A floor robot shows its state by a light strip in its rear wall. This part fills the wall's windows and spreads the light of the LED board behind them.
- The wall is 3 mm thick. In plan its outside has a radius of 1,400 mm to 150 mm each side of the middle, then 91. Toward its top it leans into the robot by 1.2 degrees. Inside, a ceiling joins it 5 mm above the windows, with a corner radius of 1.5.
- Five windows lie in one line, 14 mm high. From the middle they run from -124 to 124, and on each side from 129 to 152 and 157 to 164. Their ends are chevrons that point outward by 3. The long window narrows to 11.5 over its middle 146 mm.
- The LED board, 316 by 18 mm, stands 22 mm behind the wall's outer face at the middle. The part carries it by 2.9 mm thread-forming screws, 45 and 128 mm each side, level with the windows.
- It goes in from inside, and keeps splashes out.
- 1,000 a year.

Five windows could have five lenses, but one moulding places them all and carries the board too. Polycarbonate takes the screws, and in an opal grade it both passes the light and spreads it.

Each lens fills its window with 0.15 to 0.3 mm of gap and ends 0.3 mm under the wall's face, so it does not stand proud. Behind them runs one flange, 1.45 mm thick, which follows the wall's curve with 0.05 mm for the bond. It laps the windows by about 3 mm, and that bonded border shuts out splashes.

Four bosses, 6.5 mm across with 2.3 mm cores, reach back to the board. At the middle they keep it about 20.5 mm from the long lens, which gives the light room to spread.

The lenses, flange and bosses all lie along one direction, so the mould opens straight, without slides. It parts along the flange, and the gate sits at the middle of the flange's lower edge, out of sight. From there the melt runs 170 mm, nearly 120 times the flange's thickness, so the grade must flow easily.

Solid lenses would be 4.2 mm thick, but the melt reaches them through the 1.45 mm flange. That freezes first, and the lenses would then sink or form voids, which show when they are lit. So they are cored from behind to the flange's own 1.45 mm, floor and sides, and the bosses over them carry on to that floor. The two bosses at 45 mm, with walls of over 2 mm, stand on the long lens and can still mark its face. The lenses' rims are still 4.2 mm deep and may look darker than the rest. The first mouldings must therefore be looked at lit. Between those two bosses and the rim, the mould's steel is only 0.6 mm thick and 2.8 mm high, so it belongs on an insert that can be replaced.

Without draft, the lenses' sides would drag in the mould over 2.8 mm. They have 1 degree, narrowing outward. It starts at each lens's deepest end, because the wall is curved, so the gap grows from 0.15 mm there to 0.3 mm at the middle of the long lens.

CAD program (build123d, mm):

```python
"""Light diffuser. x = 0 is the windows' middle, y points into the robot and z up; the windows' middle line is at z = 608, where the wall's outer face is at y = 17.7."""

from functools import cache
from math import acos, asin, atan2, copysign, cos, degrees, hypot, radians, sin
from build123d import *

WALL = 3
DRAFT = 1
REAR_CROWN = 1400
FRONT_CROWN = 700
BAND = [(530, 0, 16, 233, 92, 365, 243.5, 120), (623, 0, 18, 231, 91, 365, 241.5, 118)]
BAND_Z = BAND[-1][0]
LIGHT_Z, LIGHT_H, LIGHT_POINT, LIGHT_WAIST = 608, 14, 3, (146, 11.5)
LIGHT_WINDOWS = [(-164, -157), (-152, -129), (-124, 124), (129, 152), (157, 164)]
LIGHT_BOARD_Y = 40
LIGHT_SCREWS = (-128, -45, 45, 128)
LENS_ROOTS = (33, 30, 27, 30, 33)  # y where each lens's deepest end leaves the flange, and its draft starts
LENS_T = 1.45  # floor and sides of the cored lenses, as thick as the flange
X = (1, 0, 0)
CUT, KEEP = Mode.SUBTRACT, Mode.INTERSECT
SIDES = (-1, 1)


def stern(y):
    """Rear view: (x, z), with the normal along -y."""
    return Plane.XZ.offset(-y)


def rects(plane, points, w, h, r=0):
    with BuildSketch(plane) as s:
        with Locations(*points):
            RectangleRounded(w, h, r) if r else Rectangle(w, h)
    return s.sketch


def discs(plane, points, d):
    with BuildSketch(plane) as s:
        with Locations(*points):
            Circle(d / 2)
    return s.sketch


def outline(plane, points):
    """A polygon; a corner (u, v, r) is rounded."""
    turn = sum(a[0] * b[1] - a[1] * b[0] for a, b in zip(points, points[1:] + points[:1]))
    with BuildSketch(plane) as s:
        Polygon(*[p[:2] for p in (points if turn > 0 else points[::-1])], align=None)
        for u, v, r in (p for p in points if len(p) == 3):
            fillet(s.vertices().sort_by_distance((u, v, 0))[0], r)
    return s.sketch


def both_sides(points):
    """The right half of a line, and its mirror image on the way back."""
    return points + [(-p[0], *p[1:]) for p in points[::-1] if p[0]]


def polar(r, angle, u=0, v=0):
    return u + r * cos(radians(angle)), v + r * sin(radians(angle))


def plan(row, inset=0, lift=0):
    """The body in plan: crowned rear and front walls, four round corners and straight sides, all tangent."""
    z, rake, rear, rear_w, rear_r, widest, w, front_r, crown, *_ = *row, FRONT_CROWN
    back = degrees(asin((rear_w - rear_r) / (REAR_CROWN - rear_r))) - 90
    front = 90 - degrees(asin((w - front_r) / (crown - front_r)))
    a, b = polar(REAR_CROWN - rear_r, back, 0, rear + REAR_CROWN), (w - front_r, widest)
    side = degrees(atan2(b[1] - a[1], b[0] - a[0]) - acos((rear_r - front_r) / hypot(b[0] - a[0], b[1] - a[1])))
    p = both_sides([polar(rear_r - inset, back, *a), polar(rear_r - inset, side, *a), polar(front_r - inset, side, *b), polar(front_r - inset, front, *b)])
    with BuildSketch(Plane((0, 0, z + lift), X, (0, sin(radians(rake)), cos(radians(rake))))) as s:
        with BuildLine():
            for start, end, r in zip(p, p[1:] + p[:1], (rear_r, 0, front_r, crown, front_r, 0, rear_r, REAR_CROWN)):
                RadiusArc(start, end, inset - r) if r else Line(start, end)
        make_face()
    return s.sketch


def edges_at(part, z):
    """The level edges at that height."""
    return part.edges().filter_by(lambda e: all(abs((e @ t).Z - z) < 0.01 for t in (0, 0.5, 1)))


BOSS_D, PILOT_D = 6.5, 2.3  # for 2.9 thread-forming screws


def bosses(seat, points, length, d=BOSS_D, pilot=PILOT_D):
    """Cored screw bosses that run from their seat to the wall."""
    with BuildPart() as p:
        extrude(discs(seat, points, d), length, taper=-0.6)
        extrude(discs(seat, points, pilot), length, taper=0.6, mode=CUT)
    return p.part


@cache
def band_body(inset=0, corner=0):
    with BuildPart() as p:
        loft([plan(row, inset, -inset) for row in BAND], ruled=True)
        if corner:
            fillet(edges_at(p, BAND_Z - inset), corner)
    return p.part


def light_window(x0, x1, y, gap):
    """One window's outline, drawn gap inside its edge; its chevrons point outward."""
    half, slope = LIGHT_H / 2 - gap, 2 * LIGHT_POINT / LIGHT_H
    aside = gap * hypot(1, slope)
    tips = (x0 + copysign(LIGHT_POINT, x0) + aside, x1 + copysign(LIGHT_POINT, x1) - aside)
    left, right = ([(x - copysign(slope * half, x), LIGHT_Z - half, 1), (x, LIGHT_Z, 3), (x - copysign(slope * half, x), LIGHT_Z + half, 1)] for x in tips)
    return outline(stern(y), right + left[::-1])


def light_windows(gap=0):
    """All five windows, which narrow outward by the draft from that gap at the lenses' roots; the long one steps in to a waist."""
    ends = [(out, gap + out * radians(DRAFT)) for out in (-3, 12)]  # way out from the root, and the gap there
    with BuildPart() as p:
        for (x0, x1), root in zip(LIGHT_WINDOWS, LENS_ROOTS):
            loft([light_window(x0, x1, root - out, inset) for out, inset in ends], ruled=True)
        for s in SIDES:
            loft([rects(stern(LENS_ROOTS[2] - out), [(0, LIGHT_Z + s * (LIGHT_WAIST[1] / 2 + 2))], LIGHT_WAIST[0] + 2 * inset, 4 + 2 * inset, 1) for out, inset in ends], ruled=True, mode=CUT)
    return p.part


with BuildPart() as p:
    add(light_windows(0.15))
    add(band_body(0.3), mode=KEEP)
    with BuildPart():  # the flange that is bonded to the wall's inside
        extrude(rects(stern(LIGHT_BOARD_Y + 2), [(0, LIGHT_Z)], 2 * (LIGHT_WINDOWS[-1][1] + LIGHT_POINT) + 6, LIGHT_H + 7, 3), 30, taper=DRAFT)
        add(band_body(WALL + 0.05), mode=KEEP)
    with BuildPart(mode=CUT):  # the hollow behind lenses and flange, in which the bosses are left standing
        add(light_windows(0.15 + LENS_T))
        add(band_body(0.3 + LENS_T), mode=KEEP)
        add(band_body(WALL + 1.5))
        add(bosses(stern(LIGHT_BOARD_Y), [(x, LIGHT_Z) for x in LIGHT_SCREWS], 22), mode=CUT)

result = p.part
```
